This is the body of an 80 mm robot joint: it holds the stator and front shaft bearing, and carries the gear. 1,200 a year. Heights run from its rear face toward the gear.
- Stator: 68.9 mm, front face at 19.3; a lug of radius 1.9 at radius 33.5, 60°. Coil ends: 67 mm across, up to 22.4.
- Floating bearing 12 x 28 x 8 from 23, then 1.9 of washer and shim, then a 12 x 22 x 5 seal.
- Gear brim: 60 bore, 2.4 deep, seated at 24.5, where its 64 x 1 O-ring seals; twelve M3 on a 74 circle from 15°. Four 5.6 mm screw heads stand 0.35 proud there at 60°, 150°, 240°, 330°.
- Above the brim: 39 mm clear inside the gear; a 25 mm cam hub turns at 40.5, and must land here only when the shaft is pressed out of it for repair, with 1.4 kN.
- Rear plate: 69 pilot, 1.5 long; M2.5 on the 74 circle at 65.5°, 117.5°, 245.5°, 297.5°; 2 mm dowel at 200°, 2 proud.
- Sheds motor heat; takes the motor's 1.15 N m, and a pull of 2 kN at each M3 screw.

The gear only runs true if its pilot and the bearing seat share an axis, so both are turned in one chucking with the stator bore and seal seat. 6061-T6 conducts the heat, machines cleanly and takes anodising.

- The stator bore is 69 mm, which leaves 0.05 mm a side for adhesive. A relief at the shoulder lets the stack seat squarely.
- Three grooves, 3 mm wide and deep, leave 1 mm fins and a 2.5 mm wall, or 1.5 mm at the lug's way.
- The bearing seat is 28.014 mm, so the outer ring can slide under its washer.
- A 33 mm boss, stepping to a 27 mm nose, fits inside the gear with 3 mm to spare. The nose ends at 39.5, 1 mm under the cam hub, and its 18 mm bore leaves a land for it.
- M3 threads are 6.8 mm deep. The M2.5 holes break into the lowest groove, so 3.5 mm of thread is full.
- Four windows with shallow reliefs clear the screw heads.

CAD program (CadQuery, mm):

```python
"""Motor housing."""

import math
import cadquery as cq

OD = 80
EDGE = 0.3  # broken edges, which mark the seams
LEAD = 0.5  # lead-in of bores and spigots
HOUSING_H = 24.5
GROOVES, GROOVE_W, GROOVE_D, GROOVE_PITCH, GROOVE_Z, FIN_EDGE = 3, 3, 74, 4, 3.5, 0.2  # cooling grooves
FIXED_PCD, FIXED_HOLES, FIXED_ANGLE = 74, 12, 15  # fixed face of a size 17 hat gear; every second hole has a screw
WINDOWS, WINDOW_W, WINDOW_H, WINDOW_PCD, WINDOW_ANGLE = 4, 6.5, 3.5, 76, 60  # under the brim's screws
HEAD_RELIEF = 0.7  # at the back of each window, for the head of the brim's screw
PLATE_SCREW_ANGLES = (65.5, 117.5, 245.5, 297.5)  # their holes open into the lowest groove
M25 = (2.5, 0.45)
M3 = (3, 0.5)
DRILL_POINT = 140
BRIM_BORE = 60
STATOR_SEAT = 69
LUG_ANGLE = 60
LUG_R = 33.5
LUG_WAY_D = 4
FRONT_BEARING = (12, 28, 8)
SPRING_H = 1.4
SHIM_T = 0.5
SEAL_OD = 22
SEAL_W = 5
SEAL_SUNK = 0.3
SEAT_FLOAT = 0.014
SNUG = 0.01
FRONT_SEAT_D = FRONT_BEARING[1] + SEAT_FLOAT
RELIEF_W = 1
STATOR_DEPTH, COIL_ROOM_D, CEILING, STATOR_RELIEF = 19.3, 67.4, 23, 0.15
PILOT_H, BOSS_D, NOSE_D, NOSE_BORE, BOSS_WALL, NOSE_WALL, BOSS_FILLET = 1.5, 33, 27, 18, 2.1, 1.3, 1
GEAR_TAP, GEAR_DRILL, PLATE_TAP, PLATE_DRILL = 6.8, 7.6, 4.5, 5.3
DOWEL_ANGLE = 200
DOWEL_HOLE = 2.2
DOWEL_DEPTH = 2.3
FRONT_SEAT_TOP = CEILING + FRONT_BEARING[2] + SPRING_H + SHIM_T
SEAL_SEAT_TOP = FRONT_SEAT_TOP + SEAL_SUNK + SEAL_W
BOSS_TOP, NOSE_TOP = FRONT_SEAT_TOP + BOSS_WALL, SEAL_SEAT_TOP + NOSE_WALL


def polar(r, angle):
    return r * math.cos(math.radians(angle)), r * math.sin(math.radians(angle))


def spaced(count, first=0):
    return [first + 360 * k / count for k in range(count)]


def turned(*corners):
    """A round piece, from the diameters and heights of its half section."""
    half = cq.Workplane("XZ").polyline([(d / 2, z) for d, z in corners]).close()
    return half.revolve(360, (0, 0, 0), (0, 1, 0))


def rims(piece, *corners):
    """The round edges at these diameters and heights."""
    circles = piece.edges("%CIRCLE").vals()
    return piece.newObject([
        e for e in circles
        if any(abs(2 * e.radius() - d) < 1e-4 and (e.Center() - cq.Vector(0, 0, z)).Length < 1e-4 for d, z in corners)
    ])


def tapped_hole(thread, tapped, drilled):
    """A blind tapped hole, downward from z = 0."""
    d, core = thread[0], thread[0] - thread[1]
    point = core / 2 / math.tan(math.radians(DRILL_POINT / 2))
    return turned((0, 0), (d, 0), (d, -tapped), (core, -tapped), (core, -drilled), (0, -drilled - point))


pilot, top, seat = BRIM_BORE - SNUG, HOUSING_H + PILOT_H, FRONT_SEAT_D
undercut, grooves = STATOR_SEAT + 2 * STATOR_RELIEF, [GROOVE_Z + k * GROOVE_PITCH for k in range(GROOVES)]
housing = turned(
    (STATOR_SEAT, 0), (OD, 0), (OD, HOUSING_H), (pilot, HOUSING_H), (pilot, top), (BOSS_D, top), (BOSS_D, BOSS_TOP), (NOSE_D, BOSS_TOP), (NOSE_D, NOSE_TOP),
    (NOSE_BORE, NOSE_TOP), (NOSE_BORE, SEAL_SEAT_TOP), (SEAL_OD, SEAL_SEAT_TOP), (SEAL_OD, FRONT_SEAT_TOP), (seat, FRONT_SEAT_TOP), (seat, CEILING),
    (COIL_ROOM_D, CEILING), (COIL_ROOM_D, STATOR_DEPTH),
    (undercut, STATOR_DEPTH), (undercut, STATOR_DEPTH - RELIEF_W), (STATOR_SEAT, STATOR_DEPTH - RELIEF_W))
for z in grooves:
    housing = housing.cut(turned((GROOVE_D, z), (OD, z), (OD, z + GROOVE_W), (GROOVE_D, z + GROOVE_W)))
housing = rims(housing, *[(OD, z + side) for z in grooves for side in (0, GROOVE_W)]).chamfer(FIN_EDGE)
housing = rims(housing, (OD, 0), (OD, HOUSING_H), (STATOR_SEAT, 0), (pilot, top), (SEAL_OD, FRONT_SEAT_TOP)).chamfer(EDGE)
housing = rims(housing, (BOSS_D, BOSS_TOP), (NOSE_D, NOSE_TOP), (seat, CEILING)).chamfer(LEAD)
housing = rims(housing, (BOSS_D, top)).fillet(BOSS_FILLET)
housing = rims(housing, (COIL_ROOM_D, CEILING)).fillet(LEAD)

# way for the stack's lug
housing = housing.cut(cq.Workplane("XY").pushPoints([polar(LUG_R, LUG_ANGLE)]).circle(LUG_WAY_D / 2).extrude(STATOR_DEPTH))

for pcd, depth in ((WINDOW_PCD, WINDOW_H), (FIXED_PCD, HEAD_RELIEF)):
    housing = housing.cut(
        cq.Workplane("XY", origin=(0, 0, HOUSING_H))
        .polarArray((pcd + WINDOW_W) / 2, WINDOW_ANGLE, 360, WINDOWS)
        .slot2D(2 * WINDOW_W, WINDOW_W)
        .extrude(-depth)
    )

gear_hole = tapped_hole(M3, GEAR_TAP, GEAR_DRILL).translate((FIXED_PCD / 2, 0, HOUSING_H))
for angle in spaced(FIXED_HOLES, FIXED_ANGLE):
    housing = housing.cut(gear_hole.rotate((0, 0, 0), (0, 0, 1), angle))

plate_hole = tapped_hole(M25, PLATE_TAP, PLATE_DRILL).rotate((0, 0, 0), (1, 0, 0), 180).translate((FIXED_PCD / 2, 0, 0))
for angle in PLATE_SCREW_ANGLES:
    housing = housing.cut(plate_hole.rotate((0, 0, 0), (0, 0, 1), angle))

housing = housing.cut(cq.Workplane("XY").pushPoints([polar(FIXED_PCD / 2, DOWEL_ANGLE)]).circle(DOWEL_HOLE / 2).extrude(DOWEL_DEPTH))

result = housing
```
